Background: this piece turns on a robot's base and holds the shoulder of its arm. Datum: the face of the base gear's output, on the turning axis.
- Gear output: 97 mm across, twelve M5 on a 72 mm circle, two 6 mm dowels 72 mm apart.
- Skirt: 216 mm across, underside 8 mm below datum, with a 115 × 127 × 4 mm shaft seal.
- Shoulder axis: 182 mm up, 30 mm forward. The arm's drum is 127 mm wide, 150 mm across, and swings +135° and -100°.
- A hub each side: 104 mm pilot, seat 75 mm from the mid-plane, M5 screws on a 116 mm circle.
- A 12 mm shoulder stop pin, 63 mm from that axis, behind and below it at 45°, on the side without cables.
- Base stop: a 20 mm buffer 120 mm behind the turning axis, top 1 mm above datum; travel ±170°.
- Cables rise through a 31 mm centre hole to one hub.
- Peaks: 333 Nm turning, 459 Nm at the shoulder.
- 2,000 a year.

Two cheeks must hold the drum from both sides, and one of them must hide the cables. That makes a hollow fork, which I cast in A356 in a gravity die with a sand core, have treated to T6 and mill on its seats. A second sand core forms the gap between the cheeks, as their flat faces have no draft and the flare below them would lock a steel core.

The cheeks stand 130 mm apart, 1.5 mm clear of the drum on each side. Further out they flare by 9°, to let the arm pass. Walls are 10 mm, and so are the webs that take the hub screws' threads. Under each side cover the outer wall and its step thin to 3 to 4 mm. A cast post across the hollow cheek keeps the harness out of its narrow front.

The floor on the gear is 10 mm thick. Its screws lie deep between the cheeks, so the ledge above has an 84 mm opening for the driver. At 6.9 kN each, they hold 12 × 6.9 × 36 × 0.15 = 447 Nm by friction, against 333.

In front, a dog 14 mm wide reaches 5 mm below datum and so overlaps the buffer by 6 mm. At peak torque it meets 333 / 0.12 = 2.8 kN.

CAD program (build123d, mm):

```python
"""Turret. z = 0 is the underside of the robot's base, 213 below the brief's datum; the arm faces -y.
J1 is the turning axis and J2 the shoulder; drives lie on the -x side, cables on the +x side."""

import math
from collections import namedtuple
from functools import cache
from build123d import *

SHOULDER_Z, SHOULDER_Y = 395, -30
DRAFT, STOCK, PROUD = 2, 1.5, 1  # a faced boss stands proud of the cored wall round it
COVER_DRAFT = 3
GASKET_GAP = 0.7
LEAD_IN = 0.5
PITCH = {3: 0.5, 4: 0.7, 5: 0.8, 6: 1, 8: 1.25, 10: 1.5, 12: 1}
CLEARANCE = {3: 3.4, 4: 4.5, 5: 5.5, 6: 6.6, 8: 9}
DOWEL = (6, 14)  # two key each main reducer to its link, and a plain ISO 2338 one keys the J2 output hub to the turret
GAUGE = 6
J1_GAUGE = 8
J2_GAUGE = (67, -40)
DECK_TOP = 188
J1_POST_R = 83
TURRET_ROWS = [(203, -108, 108, 108, 0.55), (241, -109, 109, 110, 0.56), (280, -105, 104, 114, 0.62),
               (319, -100, 86, 120, 0.76), (357, -102, 60, 125, 0.9), (395, -105, 45, 126, 0.95)]
TURRET_LOW, TURRET_FLOOR, TURRET_WALL = 205, 223, 10
CHEEK_GAP, CHEEK_FLAT, CHEEK_FLARE, CHEEK_EDGE = 65, 88, 9, 2  # beyond the flat the cheeks open, to let the arm pass
LEDGE_Z, LEDGE_FLAT, LEDGE_FALL, LEDGE_BLEND = 273, 50, (36, 30), 12  # it falls to the front and to the back
LEDGE_PLATE, LEDGE_T, LEDGE_PITCH, LEDGE_OPENING = 90, 2, 70, 84
PAD_X, PAD_Y, PAD_Z, PAD_PITCH, PAD_WIDTH, PAD_BLEND = 116, 9, 228, 28, 22, 4
CHEEK_POST, CHEEK_POST_AT = 12, (-52, 288)  # across the hollow cheek, it keeps the harness out of the narrow front
DOG = [(-125, 208), (-100, 208), (-100, 233), (-125, 215)]  # the J1 stop dog, seen from the side
DOG_HALF, DOG_BLEND = 7, 2
KEY_HOLE_Z, KEY_HOLE_BOSS, KEY_HOLE_PLUG = 249, 20, 10  # J1 brings it over each tension screw of its belt, and over its gauge hole
SHOULDER_LAND = 100
SHOULDER_SEAM = -57
SHOULDER_OPENING = 63.5
HUB_FACE = 75
HUB_BORE = 104
HUB_PCD = 116
HUB_FLAT = -52.5
OUTPUT_HUB_ANGLES = [90 + a for a in (0, 20, -20, 56, -56, 70, -70, 84, -84, 119, -119)]
HUB_DOWEL_ANGLE = -41
SUPPORT_HUB_ANGLES = [90 + a for a in (0, 66, -66, 119, -119)]
FOREARM_FLOOR = 40
Bearing = namedtuple("Bearing", "bore outside width")
Reducer = namedtuple("Reducer", "flange flange_t bolts body back front out_d out_z out_t out_bolts dowels", defaults=(0,))
REDUCER_1 = Reducer(147, 11, (132, 12, 5), 115, -32.5, 21, 97, 25, 22, (72, 12, 5, 14), 72)
SEAL_1 = Bearing(115, 127, 4)
Stop = namedtuple("Stop", "radius angle pin length head groove depth", defaults=(0, 0))  # head: how far the pin's back stands from the middle of the arm
STOPS = {"J2": Stop(63, -135, 12, 51, 98), "J3": Stop(49, 98, 12, 30, 82.5, 13, 10), "J5": Stop(41, 0, 8, 12, FOREARM_FLOOR, 9, 4.5)}
STOP_BOSS = 20
SLEEVE_1 = (35, 31, 60, 88)
SLEEVE_SEAT = 3
BRACKET_PITCH = 12


def right(x, y=0, z=0):
    return Location(Plane((x, y, z), x_dir=(0, 1, 0), z_dir=(1, 0, 0)))


def left(x, y=0, z=0):
    return Location(Plane((x, y, z), x_dir=(0, -1, 0), z_dir=(-1, 0, 0)))


def side(way, x, y=0, z=0, turn=0):
    return right(x, y, z) * Rot(Z=turn) if way > 0 else left(-x, y, z) * Rot(Z=180 - turn)


def up(z):
    return Pos(0, 0, z)


def spots(place, points):
    return [place * Pos(u, v) for u, v in points]


def grid(place, across, along):
    return spots(place, [(u * across / 2, v * along / 2) for u in ((-1, 1) if across else (0,)) for v in ((-1, 1) if along else (0,))])


def polar(radius, angle):
    return radius * math.cos(math.radians(angle)), radius * math.sin(math.radians(angle))


def ring(place, bolts, start=None):
    circle, count = bolts[:2]
    return spots(place, [polar(circle / 2, (180 / count if start is None else start) + k * 360 / count) for k in range(count)])


def lifted(places, height):
    return [place * up(height) for place in places]


HERE, FLIP = Location(), Rot(Y=180)
SLOPE = math.tan(math.radians(DRAFT))
ON_BASE = (Align.CENTER, Align.CENTER, Align.MIN)
J1_UNIT = up(DECK_TOP)
KEY_HOLE = Pos(0, J1_POST_R, KEY_HOLE_Z)
TURRET_BRACKET = up(TURRET_FLOOR) * Rot(Z=120) * Pos(0, -25)
LEDGE = up(LEDGE_Z - LEDGE_T)
TURRET_EARTH = TURRET_BRACKET * Pos(0, 48.5)
CHEEK = {way: (right if way > 0 else left)(way * HUB_FACE, SHOULDER_Y, SHOULDER_Z) for way in (1, -1)}
CHEEK_HOLES = {1: [polar(HUB_PCD / 2, a) for a in SUPPORT_HUB_ANGLES], -1: [polar(HUB_PCD / 2, a) for a in OUTPUT_HUB_ANGLES]}
HUB_DOWEL = Pos(*polar(HUB_PCD / 2, HUB_DOWEL_ANGLE))
J2_STOP = left(-STOPS["J2"].head, SHOULDER_Y, SHOULDER_Z) * Rot(Z=STOPS["J2"].angle) * Pos(STOPS["J2"].radius, 0)
Cut = namedtuple("Cut", "kind name places size depth through outline bore", defaults=(False, None, None))


def pocket(name, floor, outline, height):
    """All inside the outline is milled away, from the floor up."""
    return Cut("pocket", name, [floor * up(height)], 0, height, outline=outline)


def recess(name, mouth, d, depth):
    return Cut("recess", name, [mouth], d, depth)


def seat(name, mouth, d, depth):
    """A bore that locates something, with a lead-in."""
    return Cut("seat", name, [mouth], d, depth)


def drilled(name, mouths, d, depth):
    return Cut("drill", name, mouths, d, depth, True)


def spot_faced(name, floors, d, height):
    return Cut("spot", name, lifted(floors, height), d, height)


def tapped(name, mouths, thread, depth, through=False):
    return Cut("tap", name, mouths, thread, depth, through)


def reamed(name, mouths, d, depth, through=True):
    return Cut("ream", name, mouths, d, depth, through)


def pilot_depth(cut):
    """How deep the drill goes before the tap or reamer."""
    return cut.depth + (0 if cut.through else 2 * PITCH[cut.size] if cut.kind == "tap" else 0.6)


def pilot_drill(cut):
    return math.floor(20 * (cut.size - (PITCH[cut.size] if cut.kind == "tap" else 0.2)) + 0.5) / 20


def rod(places, d, low, high, mode=Mode.ADD):
    """Cylinders along z of the places, in the part that is being built."""
    with Locations(*lifted(places if isinstance(places, list) else [places], low)):
        Cylinder(d / 2, high - low, align=ON_BASE, mode=mode)


def prism(place, outline, low, high, mode=Mode.ADD, taper=0):
    """An outline extruded along z of the place, in the part that is being built."""
    extrude(place * up(low) * outline, high - low, dir=Plane(place).z_dir, taper=taper, mode=mode)


def turned(profile):
    """A solid of revolution through (diameter, height) points."""
    with BuildPart() as solid:
        with BuildSketch(Plane.XZ):
            Polygon(*[(d / 2, z) for d, z in profile], align=None)
        revolve(axis=Axis.Z)
    return solid.part


def cutter(cut):
    with BuildPart() as room:
        if cut.kind == "pocket":
            prism(HERE, cut.outline, -cut.depth, 0)
        else:
            rod(HERE, cut.size, -cut.depth, 0)
        if cut.kind in ("tap", "ream") and not cut.through:
            rod(HERE, pilot_drill(cut), -pilot_depth(cut), 0)
        if cut.kind == "seat":
            with Locations(up(-LEAD_IN)):
                Cone(cut.size / 2, cut.size / 2 + LEAD_IN, LEAD_IN, align=ON_BASE)
    return room.part


def machine(cuts):
    """Takes the machined features out of the part that is being built: faces, then bores, then holes."""
    for kinds in (("pocket",), ("recess", "seat", "spot", "back", "behind"), ("drill", "tap", "ream")):
        tools = [(cut, cutter(cut)) for cut in cuts if cut.kind in kinds]
        if tools:
            add([place * tool for cut, tool in tools for place in cut.places], mode=Mode.SUBTRACT)


def oblong(width, height, radius, u=0, v=0):
    with BuildSketch() as outline:
        with Locations((u, v)):
            RectangleRounded(width, height, radius)
    return outline.sketch


def disc(d):
    with BuildSketch() as outline:
        Circle(d / 2)
    return outline.sketch


def slot(length, width, u=0, v=0, turn=0):
    with BuildSketch() as outline:
        with Locations((u, v)):
            SlotCenterToCenter(length, width, rotation=turn)
    return outline.sketch


def rounded(points, radii):
    """A polygon with a radius at each corner."""
    with BuildSketch() as outline:
        Polygon(*points, align=None)
        for point, radius in zip(points, radii):
            if radius:
                fillet(outline.vertices().sort_by_distance((*point, 0))[0], radius)
    return outline.sketch


def dowel_places(face, unit):
    return grid(face, unit.dowels, 0)


def oval(z, y0, y1, half, full):
    """A section of the turret, from a circle to nearly a square."""
    y, reach = (y0 + y1) / 2, (y1 - y0) / 2
    lean = SLOPE * half * (full - 0.55) * 2

    def quarter(way, end):
        return [(0, y + end * reach, z), (way * full * half, y + end * (reach - lean), z), (way * half, y + end * full * reach, z), (way * half, y, z)]

    return Wire([Edge.make_bezier(*q) for q in (quarter(1, -1), quarter(1, 1)[::-1], quarter(-1, 1), quarter(-1, -1)[::-1])])


def barrel(section, y, z, way):
    """Closes a loft with half a turn of its last section about the joint's axis."""
    half = max(v.X for v in section.vertices())
    rim = [e for e in section.edges() if e.center().Y > y]
    return Solid.revolve(Face(Wire([*rim, Edge.make_line((-half, y, z), (half, y, z))])), 180, Axis((0, y, z), (way, 0, 0)))


@cache
def turret_skin(wall=0):
    sections = [oval(z, y0 + wall, y1 - wall, half - wall, full) for z, y0, y1, half, full in TURRET_ROWS]
    return Solid.make_loft(sections).fuse(barrel(sections[-1], SHOULDER_Y, SHOULDER_Z, 1))


def slab(outline, half, edge):
    """A side view drawn out to both sides, with draft from the middle and rounded edges."""
    with BuildPart() as body:
        prism(right(0), outline, 0, half, taper=DRAFT)
        fillet(body.faces().sort_by(Axis.X)[-1].edges(), edge)
        mirror(about=Plane.YZ)
    return body.part


def zone(seam, sink=0, inset=0, taper=COVER_DRAFT):
    """All that a cover takes of the skin: above its land, and on the +y side of its seam."""
    with BuildPart() as room:
        with BuildSketch(seam * up(-sink)):
            with Locations((0, inset)):
                Rectangle(500, 400, align=(Align.CENTER, Align.MIN))
        extrude(amount=70, taper=taper)
    return room.part


def cast_land(seam):
    return zone(seam, -STOCK, STOCK + 1, -DRAFT)


def land(name, seam, width, length, height, u=0):
    return pocket(name, seam * up(-GASKET_GAP), oblong(width, length, 11, u, length / 2), height)


def shoulder_seam(way):
    return CHEEK[way] * Pos(0, SHOULDER_SEAM, SHOULDER_LAND - HUB_FACE)


def cheek_slot(wall=0):
    """The room between the cheeks; its floor is the ledge, which falls away to the front and the back."""
    top = LEDGE_Z - wall
    fore, aft = (top - (150 - LEDGE_FLAT) * math.tan(math.radians(fall)) for fall in LEDGE_FALL)
    outline = rounded([(-150, fore), (-LEDGE_FLAT, top), (LEDGE_FLAT, top), (150, aft), (150, 490), (-150, 490)], (0, 20, 20, 0, 0, 0))
    gap, flare = CHEEK_GAP + wall, (300 - CHEEK_FLAT) * math.tan(math.radians(CHEEK_FLARE))
    half = [(0, gap), (2 * CHEEK_FLAT, gap), (600, gap + flare)]
    with BuildPart() as room:
        prism(right(0), outline, -120, 120)
        add(right(0, SHOULDER_Y, SHOULDER_Z) * turned(half + [(d, -x) for d, x in half[::-1]]), mode=Mode.INTERSECT)
        fillet([e for e in room.edges() if abs(e.center().X) > CHEEK_GAP - 1 and e.center().Z < LEDGE_Z + 1], LEDGE_BLEND + wall)
    return room.part


def cheek_opening(way, inset=0):
    """Round, with a flat below; on the drive side it goes round the boss of the stop pin."""
    stop, corner = STOPS["J2"], 12
    with BuildSketch() as outline:
        Circle(SHOULDER_OPENING - corner)
        split(bisect_by=Plane.ZX.offset(HUB_FLAT - 0.5 + corner))
        if way < 0:
            with Locations(polar(stop.radius, stop.angle)):
                Circle(STOP_BOSS / 2 + corner, mode=Mode.SUBTRACT)
        offset(amount=corner - inset)
    return outline.sketch


@cache
def turret_outer():
    with BuildPart() as turret:
        add(turret_skin())
        add(slab(rounded(DOG, (3, 3, 3, 4)), DOG_HALF, 2))
        fillet(turret.edges(Select.NEW), DOG_BLEND)
        for way in (1, -1):
            prism(side(way, PAD_X, PAD_Y, PAD_Z), slot(PAD_PITCH, PAD_WIDTH + 3), -18, 1, taper=5)
            fillet(turret.edges(Select.NEW), PAD_BLEND)
            add(cast_land(shoulder_seam(way)), mode=Mode.SUBTRACT)
        add(cheek_slot(), mode=Mode.SUBTRACT)
        fillet(turret.edges(Select.NEW), CHEEK_EDGE)
        prism(LEDGE, oblong(LEDGE_PLATE + 2, LEDGE_PLATE + 2, 11), 0, 5, Mode.SUBTRACT)
        prism(KEY_HOLE, slot(10, KEY_HOLE_BOSS - 4, 0, 5, 90), 0, 15, Mode.SUBTRACT)
    return turret.part


@cache
def turret_cores():
    with BuildPart() as hollow:
        add(turret_skin(TURRET_WALL))
        split(bisect_by=Plane.XY.offset(TURRET_FLOOR - PROUD))
        rod(up(TURRET_FLOOR), LEDGE_OPENING - 2, -PROUD - 1, STOCK, Mode.SUBTRACT)
        add(cheek_slot(TURRET_WALL), mode=Mode.SUBTRACT)
        rod(right(0, SHOULDER_Y, SHOULDER_Z), 2 * SHOULDER_OPENING + 12, -HUB_FACE - 1, HUB_FACE + 1, Mode.SUBTRACT)
        for way in (1, -1):
            prism(side(way, PAD_X, PAD_Y, PAD_Z), slot(PAD_PITCH, PAD_WIDTH), -22, 0, Mode.SUBTRACT)
            add(zone(shoulder_seam(way), 4.5, -4), mode=Mode.SUBTRACT)
        rod(right(CHEEK_GAP, *CHEEK_POST_AT), CHEEK_POST, 0, 45, Mode.SUBTRACT)
        rod(J2_STOP, STOP_BOSS + 6, HUB_FACE - STOPS["J2"].head, 0, Mode.SUBTRACT)
        prism(KEY_HOLE, slot(20, KEY_HOLE_BOSS, 0, 10, 90), TURRET_FLOOR - KEY_HOLE_Z - 1, 10, Mode.SUBTRACT)
        for way in (1, -1):
            prism(CHEEK[way], cheek_opening(way, 2), 1, 70)
        rod(HERE, LEDGE_OPENING, LEDGE_Z - 20, LEDGE_Z - LEDGE_T)
    return [hollow.part]


def turret_cuts():
    under, output = up(TURRET_LOW) * FLIP, J1_UNIT * up(REDUCER_1.out_z) * FLIP
    floor, wall, rim = TURRET_FLOOR + STOCK - DECK_TOP - REDUCER_1.out_z, HUB_FACE - CHEEK_GAP, SHOULDER_LAND - GASKET_GAP
    cuts = [
        pocket("skirt", under, disc(240), 3),
        seat("J1 seal", under, SEAL_1.outside, SEAL_1.width),
        recess("room over the reducer", under, REDUCER_1.body + 3, 5),
        seat("J1 output", output * up(3), REDUCER_1.out_d, 3),
        seat("sleeve flange", output, SLEEVE_1[2], SLEEVE_SEAT),
        recess("cable way", output, SLEEVE_1[1], floor + 1),
        drilled("J1 output screws", ring(output, REDUCER_1.out_bolts), CLEARANCE[5], floor),
        reamed("J1 dowels", dowel_places(output, REDUCER_1), DOWEL[0], floor),
        spot_faced("screw face", [up(TURRET_FLOOR)], LEDGE_OPENING - 1, STOCK + 0.5),
    ]
    for way in (1, -1):
        pad = side(way, PAD_X, PAD_Y, PAD_Z)
        cuts += [
            land("cover land", shoulder_seam(way), 210, 145, 29),
            pocket("hub face", CHEEK[way], cheek_opening(way), 50),
            seat("hub", CHEEK[way], HUB_BORE, wall + 1),
            tapped("hub screws", spots(CHEEK[way], CHEEK_HOLES[way]), 5, wall, True),
            pocket("accessory pad", pad, oblong(80, 50, 11), 2),
            tapped("accessory threads", grid(pad, PAD_PITCH, 0), 8, 12),
        ]
    return cuts + [
        spot_faced("way in for the gauge pin", spots(CHEEK[1], [polar(*J2_GAUGE)]), 14, 25),
        reamed("J2 gauge hole", spots(CHEEK[1], [polar(*J2_GAUGE)]), GAUGE, wall),
        reamed("hub dowel", [CHEEK[-1] * HUB_DOWEL], DOWEL[0], wall),
        reamed("J2 stop pin", [J2_STOP * up(rim - STOPS["J2"].head)], STOPS["J2"].pin, rim - CHEEK_GAP),
    ]


def turret_jig_holes():
    floor = TURRET_FLOOR - DECK_TOP - REDUCER_1.out_z - SLEEVE_SEAT
    return [
        tapped("bracket screws", grid(TURRET_BRACKET * up(-floor) * FLIP, BRACKET_PITCH, 0), 3, floor, True),
        tapped("earth screw", [TURRET_EARTH * up(-floor) * FLIP], 4, floor, True),
        tapped("ledge plate screws", grid(LEDGE, LEDGE_PITCH, LEDGE_PITCH), 4, TURRET_WALL - LEDGE_T, True),
        reamed("key and gauge hole", [KEY_HOLE], J1_GAUGE, KEY_HOLE_Z - TURRET_LOW),
        tapped("key hole plug", [KEY_HOLE], KEY_HOLE_PLUG, KEY_HOLE_PLUG + 3),
    ]


outer = turret_outer()
cores = turret_cores()
cuts = turret_cuts() + turret_jig_holes()

with BuildPart() as link:
    add(outer)
    for core in cores:
        add(core, mode=Mode.SUBTRACT)
    machine(cuts)

result = link.part
```
